- Closes the front of a drone's battery bay and stops the packs from sliding forward.
- It stands between a floor and a roof, each 2 mm thick and 60 mm apart.
- Both have three slots, 20.6 x 1.9 mm, on one line: one at the centre, the others 85 mm to each side.
- Round posts, 8 mm across, stand 3 mm behind that line, 132 mm to each side of the centre.
- Two packs of 2.9 kg lie 0.25 mm behind it, and rubber buffers press each forward with 45 N.
- It goes in before the floor is screwed on, and must then stay put by itself.
- Outdoor use in light rain; 80 a year.

Floor and roof already trap whatever stands between them, so this panel needs no screws. Three tabs at the top and three at the bottom enter the slots and hold it.

It is a flat blank, laser-cut from 1.5 mm 5052 and anodised. The tabs are 20 mm wide, which leaves 0.6 mm of play along the slot and 0.4 mm across it. They make the panel 64 mm high over all, flush with the outer faces of floor and roof to within 0.15 mm.

The body is 254 x 59.7 mm, so each end clears a post by about 1.5 mm. In height it has 0.3 mm of play between floor and roof. A body of the full 60 mm would have none, and a blank cut 0.1 mm too high would wedge them apart when the floor is screwed on.

The buffers' 90 N spreads over six tabs, 15 N each. The packs bear on the panel over most of its height, close to the tabs, so it bends little. It has no openings.

CAD program (build123d, mm):

```python
"""Bay front."""

from build123d import *

PLATE_T = 2
BAY_POST_L = 60
PANEL_T = 1.5
PANEL_PLAY = 0.3  # of the body's height, between floor and roof
FRONT_PANEL = (254, -91, (-85, 0, 85))
TAB_L = 20
CUT = Mode.SUBTRACT


def plate(shape, holes, thickness=PLATE_T):
    """A flat piece from its outline and (diameter, places) holes."""
    with BuildPart() as p:
        with BuildSketch():
            add(shape)
            for d, places in holes:
                with Locations(*places):
                    Circle(d / 2, mode=CUT)
        extrude(amount=thickness)
    return p.part


def panel(length, _, tabs):
    with BuildSketch() as s:
        Rectangle(length, BAY_POST_L - PANEL_PLAY)
        with Locations(*[(x, 0) for x in tabs]):
            Rectangle(TAB_L, BAY_POST_L + 2 * PLATE_T)
    return plate(s.sketch, [], PANEL_T)


result = panel(*FRONT_PANEL)
```
